- One of two side plates, 100 mm apart, that carry a robot's spot welding gun. Coordinates (x, z) in mm from the centre of the tool flange, x outward.
- Flange bracket: M10 at x = 52 and 84, z = ±32.
- Transformer, 22 kg: M10 at x = 375 and 525, z = −182 and −102.
- Rocker pivot, Ø25 bush: (431, −2), 9.1 kN per plate.
- Drive's foot pin, Ø16: (215, −10), 7.5 kN per plate.
- Fixed arm: M12 at x = 597, 622 and 647, z = −135.5 and −77.5. It carries 3.6 kN at x = 1,165, shared by both plates.
- Shroud posts, M6: (185, −45) and (500, −70). Two M6 hose clips. Four 8 mm water hoses pass out round (306, −175).
- Weight counts against the robot's payload. 800 a year.

The working forces lie in the plane of the plate, so a flat plate does the work of a frame. I laser-cut it from 12 mm 6061-T6, then drill and ream it in a jig. Every hole goes straight through, so one drawing serves both sides.

The outline joins the mounting points and leaves out the rest. Three round windows, Ø60 to Ø70, save weight, and one of them lets the water hoses out. The one at (320, −22) lies right between the foot pin and the pivot, so the drive's thrust has to pass round it. A strip of 25 × 12 mm stays above it and one 81 mm high below, their middles 124 mm apart. The thrust acts at most 137 mm from the middle of the lower strip, so it loads the upper one with no more than 7,500 × 137 / 124 = 8.3 kN, or 28 MPa, which 6061-T6 bears easily.

Where the fixed arm's load enters, the plate is about 155 mm high. Half the tip force bends it there: 1,800 × 605 / (12 × 155² / 6) = 23 MPa. The pivot bears at 9,100 / (25 × 12) = 30 MPa and the foot pin at about 40 MPa. Both holes are reamed, because their play would show at the tips.

The part in CadQuery (millimetres):

```python
"""Gun cheek, drawn flat: y here is the brief's z, and the thickness runs from z = 0 to 12. Only the hose clips' planes keep the brief's axes."""

import cadquery as cq

FRONT = (1, 0, 0)
LEFT = (0, 1, 0)
RIGHT = (0, -1, 0)
CLEAR = {10: 11, 12: 13.5}


def grid(wide, high, centre=(0, 0)):
    return [(centre[0] + i * wide / 2, centre[1] + j * high / 2) for i, j in ((-1, -1), (1, -1), (1, 1), (-1, 1))]


CLIP_TAB = 12


def clip_spot(on, d):
    """The screw of a P-clip on a plane, for a bundle along that plane's x."""
    p = on.toWorldCoords((0, d / 2 + CLIP_TAB, 0))
    return (p.x, p.z)


GUN_PIVOT = (431, -2)
GUN_FOOT = (215, -10)
GUN_TIPS = (1165, 41)
GUN_HALF = 50
GUN_CHEEK_THICK = 12
BRACKET_SPOTS = grid(32, 64, (68, 0))
JAW_MIDDLE = 147.5
HEEL_AT, HEEL_BOLTS = -543, [(u, v) for u in (-25, 0, 25) for v in (-29, 29)]  # these six M12 hold 3.2 kNm by friction, and the tips ask 1.95
JAW_SPOTS = [(GUN_TIPS[0] + HEEL_AT + u, GUN_TIPS[1] - JAW_MIDDLE - v) for u, v in HEEL_BOLTS]
TRANSFORMER_SPOTS = grid(150, 80, (450, -142))
# corners (x, y, r), anticlockwise, each rounded by its r
GUN_CHEEK = [(36, -52, 6), (150, -52, 14), (140, -210, 14), (676, -206, 30), (676, -60, 14), (560, -52, 60), (470, 46, 50), (170, 30, 40), (120, 52, 20), (36, 52, 6)]
GUN_CLIP = clip_spot(cq.Plane((158, GUN_HALF, -172), FRONT, RIGHT), 40)
CHEEK_CLIP = clip_spot(cq.Plane((322, GUN_HALF + GUN_CHEEK_THICK, -68), (-1, 0, -3), LEFT), 16)
GUN_CHEEK_WINDOWS = [((308, -168), 60), ((320, -22), 70), ((225, -110), 70)]
SHROUD_SPOTS = [(185, -45), (500, -70)]

plate = cq.Workplane("XY").polyline([(x, y) for x, y, _ in GUN_CHEEK]).close().extrude(GUN_CHEEK_THICK)
for x, y, r in GUN_CHEEK:
    plate = plate.edges(cq.selectors.NearestToPointSelector((x, y, GUN_CHEEK_THICK / 2))).fillet(r)

plate = plate.faces(">Z").workplane(origin=(0, 0, 0))
for spot, d in GUN_CHEEK_WINDOWS:
    plate = plate.pushPoints([spot]).hole(d)

result = (
    plate
    .pushPoints(BRACKET_SPOTS + TRANSFORMER_SPOTS).hole(CLEAR[10])
    .pushPoints(JAW_SPOTS).hole(CLEAR[12])
    .pushPoints([GUN_PIVOT]).hole(25)
    .pushPoints([GUN_FOOT]).hole(16)
    .pushPoints([*SHROUD_SPOTS, GUN_CLIP, CHEEK_CLIP]).hole(6)
)
```
